Two identical hubs drive an encoder from a motor through a floating acetal disc. Each sits on a shaft end, at least 3 mm long and 10.03 mm across, with a flat 4.48 mm from the axis, and must stay on by itself.

The disc is 30 mm across. In each face it has a straight slot through the axis, 5.00 mm wide within 0.05, and a round recess of 17 mm in the middle; both are 3 mm deep to their stop. Where slot and recess meet, the disc's corners are rounded to 2.5 mm. The slot's walls can spring. The hub must slide along the slot to take up misalignment, with no backlash, even 80 K warmer. The flat lies in line with the slot.

Torque is 0.05 N m at most, at 3000 rpm, in grease. 40,000 a year.

No backlash means that the hub must always be a little wider than the slot. The widest slot, 5.05 mm, grows by about 0.045 over 80 K. So the wings are ground to 5.09, and nickel plating brings them to 5.10, which still presses on the walls. The plating also gives the acetal a smooth face to slide on.

The torque is tiny, so mild steel DC01 will do, blanked 3 mm thick to match the shorter shaft end. The bore is broached to 10 H7 and presses on the shaft, and its flat, 4.5 mm from the axis, fixes the angle.

The body is 16 mm across, which leaves 0.5 mm a side in the recess for misalignment. The wings are 29 mm over their ends, just inside the disc's rim. The roots of the wings have R1.5, sharper than the disc's rounded corners, so they do not touch.

The model, in build123d:

```python
"""Coupling hub."""

from build123d import *

HUB_FLAT = 4.5
COUPLING_D = 30
HUB_BORE = 10
HUB_D = 16
HUB_T = 3
WING_W = 5
WING_TIGHT = 0.09  # with the nickel 0.1: the walls of the widest slot still press on the greased wings when 80 K warmer
WING_ROOT_R = 1.5
CUT = Mode.SUBTRACT


def outline(corners):
    """A face from corners (x, y) or (x, y, radius)."""
    with BuildSketch() as sketch:
        Polygon(*[c[:2] for c in corners], align=None)
        for c in corners:
            if len(c) > 2:
                fillet(sketch.vertices().sort_by_distance((*c[:2], 0))[0], c[2])
    face = sketch.face()
    return face if face.normal_at().Z > 0 else -face


def rectangle(x0, x1, y0, y1, r=0):
    return outline([(x, y, r) if r else (x, y) for x, y in ((x0, y0), (x1, y0), (x1, y1), (x0, y1))])


def flatted(d, flat):
    """A bore with a flat on its +x side."""
    with BuildSketch() as sketch:
        Circle(d / 2)
        add(rectangle(flat, d, -d, d), mode=CUT)
    return sketch.face()


def hub_outline(wing_w):
    with BuildSketch() as sketch:
        Circle(HUB_D / 2)
        Rectangle(COUPLING_D - 1, wing_w)
        fillet(sketch.vertices().filter_by(lambda v: abs(v.Y) > 1), WING_ROOT_R)
    return sketch.face()


with BuildPart() as part:
    with BuildSketch():
        add(hub_outline(WING_W + WING_TIGHT))
        add(flatted(HUB_BORE, HUB_FLAT), mode=CUT)
    extrude(amount=HUB_T)

result = part.part
```
